Job: one side of the trigger of a hand-powered grabber. Two of them swing together through 29°, one on each side of the drive link.

Zero is the pivot, with the link pin straight below it. The pivot is a 6 mm round spacer on which the plate turns. The link pin, an M3 bolt clamped against a sleeve, is at (0, -33.5). A cross key with tabs 15 × 4 mm joins the two plates at (43, -53), turned -45°. A rubber band must catch at (-14.5, -37) and pulls forward with 2 to 3 N to open the hand.

Across, each plate has 4.5 mm between the drive link and the grip. A child's fingers pull on the lower edge with up to 100 N for the pair, anywhere out to about 75 mm from the pivot. The link pulls forward on its pin with 185 N.

It's used indoors by children, so no sharp edges where fingers lie. 1,000 a year, no tooling.

With 4.5 mm of room, a 4 mm plate keeps 0.5 mm of play in all. Birch plywood is stiff enough and kind to fingers, and the laser cuts outline, holes and key slot in one go without tooling. But it leaves the rims of both faces square, and along the finger edge and round the tail that would miss the need for no sharp edges where fingers lie. So both rims are sanded to a radius of 0.5 mm, all round the outline, before the plates are joined. A folded strip of abrasive paper reaches into the band's throat, where a square rim would also chafe the band.

The pivot eye is 6.3 mm for the 6 mm spacer. The link bolt's hole is 3.1 mm, because that bolt is clamped and does not turn. The key slot is 0.05 mm shorter than the tab, for a push fit.

The finger edge is hollow, with a 65 mm radius, and ends in a tail of 7 mm radius that keeps the fingers from slipping off. Between pin and tail the arm narrows to about 12.7 mm. With 50 N at the tail, 34 mm further out, it sees 50 × 34 × 6 / (4 × 12.7²) = 16 MPa.

A nose ahead of the link pin carries the band's hook. Its throat has a 1.7 mm radius, so the band sits in a round seat.

CAD program (build123d, mm):

```python
"""Lever plate."""

import math
from build123d import *

SHEET = 4  # birch plywood, picked at 3.8 to 4.1
TAB_PLAY = 0.05  # glue line across a slot, which is cut to the measured sheet of each batch
TAB_GRIP = 0.05  # a tab is this much longer than its slot: pushed home, it stands fast while its glue sets
BOLT_HOLE_D = 3.1  # close on an M3 bolt
SLEEVE_D = 6
EYE_D = SLEEVE_D + 0.3  # a plate runs on a round spacer
ORIGIN = Vector(0, 0)
LEVER_PIN = Vector(0, -33.5)
LEVER_TAIL, LEVER_TAIL_R = Vector(47.5, -57), 7
KEY_TAB = 15
LEVER_KEY_AT, LEVER_KEY_ANGLE = Vector(43, -53), -45
LEVER_THROAT, LEVER_THROAT_R = Vector(-14.5, -37), 1.7
LEVER_RIM_R = 0.5  # sanded round the outline on both faces, for the fingers
LEVER_RIM = [
    (ORIGIN, 6.5, 0),
    ((-13.5, -33.5), 7.5, 0),  # nose
    ((-12, -40), 1, 0),  # band hook
    (LEVER_THROAT, -LEVER_THROAT_R, 0),
    (LEVER_PIN, 5.5, -65),  # finger edge
    (LEVER_TAIL, LEVER_TAIL_R, 110),
    ((30.5, -13.5), -20, 0),
]


def turned(point, angle):
    return point.rotate(Axis.Z, angle)


def heading(vector):
    return math.degrees(math.atan2(vector.Y, vector.X))


def meet(a, radius_a, b, radius_b, side):
    """Where two circles cross: left of the line from a to b (side 1), or right of it (-1)."""
    span = (b - a).length
    angle = math.degrees(math.acos((radius_a**2 + span**2 - radius_b**2) / (2 * radius_a * span)))
    return a + turned(Vector(radius_a, 0), heading(b - a) + side * angle)


def tangent_points(corner, following):
    """The two ends of the edge that leaves one round corner and runs into the next."""
    a, radius_a, sweep = Vector(corner[0]), corner[1], corner[2]
    b, radius_b = Vector(following[0]), following[1]
    if sweep:
        centre = meet(a, abs(sweep - radius_a), b, abs(sweep - radius_b), math.copysign(1, sweep))
        return a + (a - centre) * radius_a / (sweep - radius_a), b + (b - centre) * radius_b / (sweep - radius_b)
    outward = turned((b - a).normalized(), -math.degrees(math.acos((radius_a - radius_b) / (b - a).length)))
    return a + outward * radius_a, b + outward * radius_b


def outline(rim):
    """A sketch of tangent lines and arcs."""
    with BuildSketch() as sketch:
        with BuildLine():
            edges = []
            for corner, following in zip(rim, rim[1:] + rim[:1]):
                start, end = tangent_points(corner, following)
                edges.append(RadiusArc(start, end, -corner[2]) if corner[2] else Line(start, end))
            for corner, before, after in zip(rim, edges[-1:] + edges, edges):
                if corner[1]:
                    TangentArc(before @ 1, after @ 0, tangent=before % 1)
        make_face()
    return sketch.sketch


def tab_slot(length):
    """The push-fit slot for a tab of that length, along x."""
    with BuildSketch() as slot:
        Rectangle(length - TAB_GRIP, SHEET + TAB_PLAY)
    return slot.sketch


with BuildPart() as lever:
    with BuildSketch():
        add(outline(LEVER_RIM))
        with Locations(LEVER_KEY_AT):
            add(tab_slot(KEY_TAB), rotation=LEVER_KEY_ANGLE, mode=Mode.SUBTRACT)
    extrude(amount=SHEET)
    fillet([edge for face in lever.faces().filter_by(Axis.Z) for edge in face.outer_wire().edges()], LEVER_RIM_R)
    Hole(EYE_D / 2)
    with Locations(LEVER_PIN):
        Hole(BOLT_HOLE_D / 2)

result = lever.part
```
